Inside the welded aluminium hull of a tracked robot, a support runs along each side wall to carry the removable 12 mm deck on which the arm's turret stands. Lengthwise from the turret axis, the deck starts at -150 mm, a cross bar of the hull begins at 138.5 mm, and three M8 deck screws come down at -108, 0 and 108 mm, 12.5 mm in from the wall; a gear housing below the deck leaves 33 mm of room beside the wall. The loaded arm's tilting moment of 590 N·m pulls up to 1.4 kN on an end screw, sealant in the 1.5 mm gap round the deck needs a backing, and the yearly need is 24.

A plain bar does everything asked here: it holds threads, carries the deck's edge and closes the gap from below. I saw it from 25 × 12 mm 6061 flat, 288.5 mm long, so that it fills the length between the deck's rear edge and the cross bar. It is welded to the side wall.

The 25 mm width puts the screws on the bar's centreline, 12.5 mm from either edge. The 12 mm thickness gives each M8 a thread one and a half diameters long, tapped right through. An end screw's 1.4 kN acts 12.5 mm from the weld, which is 17.5 N·m. If only 50 mm of the bar's length shares it, the stress is 17,500 / (50 × 12² / 6) = 15 MPa.

The part in build123d (millimetres):

```python
"""Deck ledge."""

import math
from build123d import *

def grid(us, vs):
    return [(u, v) for u in us for v in vs]


HULL_Y = 185
SIDE_T = 10
INNER_Y = HULL_Y - SIDE_T
DECK_X = (-150, 160)
LEDGE_Y = 162.5
LEDGE_SCREW_X = (-108, 0, 108)
NOSE_LEDGE_X = (138.5, 178.5)
LEDGE_W, LEDGE_H = 2 * (INNER_Y - LEDGE_Y), 12
WAYS = {"+X": (1, 0, 0), "-X": (-1, 0, 0), "+Y": (0, 1, 0), "-Y": (0, -1, 0), "+Z": (0, 0, 1), "-Z": (0, 0, -1)}


def spot(point, level, axis):
    u, v = point
    return {"X": (level, u, v), "Y": (u, level, v), "Z": (u, v, level)}[axis[-1]]


def facing(way, at=(0, 0, 0), x=None):
    """A place at a point, with its z axis along the way."""
    x = x or ("+Y" if way[-1] == "X" else "+X")
    return Plane(at, x_dir=WAYS.get(x, x), z_dir=WAYS.get(way, way)).location


def outline(*points):
    """A polygon; a third number rounds that corner."""
    with BuildSketch(mode=Mode.PRIVATE) as sketch:
        flat = [p[:2] for p in points]
        Polygon(*(flat if turning(flat) > 0 else flat[::-1]), align=None)
        for u, v, radius in (p for p in points if len(p) == 3 and p[2]):
            fillet(sketch.vertices().sort_by_distance((u, v, 0))[0], radius)
    return sketch.sketch


def turning(points):
    return sum(a[0] * b[1] - a[1] * b[0] for a, b in zip(points, [*points[1:], points[0]]))


def rect(u0, u1, v0, v1, r=0):
    return outline((u0, v0, r), (u1, v0, r), (u1, v1, r), (u0, v1, r))


def pad(sketch, start, end, axis="Z", mode=Mode.ADD):
    plane = {"X": Plane.YZ.offset(start), "Y": Plane.XZ.offset(-start), "Z": Plane.XY.offset(start)}[axis]
    extrude(plane * sketch, amount=end - start, dir=WAYS["+" + axis], mode=mode)


def spun(profile, edge=0):
    """The solid of a (diameter, z) profile about z, its square outside corners chamfered."""
    points = [Vector(d / 2, z) for d, z in profile]
    sense, broken = math.copysign(1, turning(profile)), []
    for before, here, after in zip([points[-1], *points], points, [*points[1:], points[0]]):
        a, b = here - before, after - here
        square = a.normalized().cross(b.normalized()).Z * sense > 0.99
        if edge and here.X and square and min(a.length, b.length) > 2.4 * edge:
            broken += [here - a.normalized() * edge, here + b.normalized() * edge]
        else:
            broken.append(here)
    return revolve(Plane.XZ * outline(*((p.X, p.Y) for p in broken)), Axis.Z, mode=Mode.PRIVATE)


def steps(start, *sizes):
    """Profile points from a z and (diameter, z at which it ends) in turn."""
    starts = [start, *(z for _, z in sizes)]
    return [point for (d, end), begin in zip(sizes, starts) for point in ((d, begin), (d, end))]


def sink(points, profile, level, way):
    """Holes of a (diameter, depth) profile into the face at that level, which looks that way."""
    tool = spun([(0, 0), *((d, -deep) for d, deep in profile), (0, -profile[-1][1])])
    if points:
        add([facing(way, spot(p, level, way)) * tool for p in points], mode=Mode.SUBTRACT)


def drill(points, d, deep, level, way="+Z"):
    sink(points, steps(0, (d, deep)), level, way)


def tap(points, m, deep, level, way="+Z"):
    drill(points, m, deep, level, way)


with BuildPart() as ledge:
    pad(rect(-LEDGE_W / 2, LEDGE_W / 2, -LEDGE_H, 0), DECK_X[0], NOSE_LEDGE_X[0], "X")
    tap(grid(LEDGE_SCREW_X, [0]), 8, LEDGE_H, 0)

result = ledge.part
```
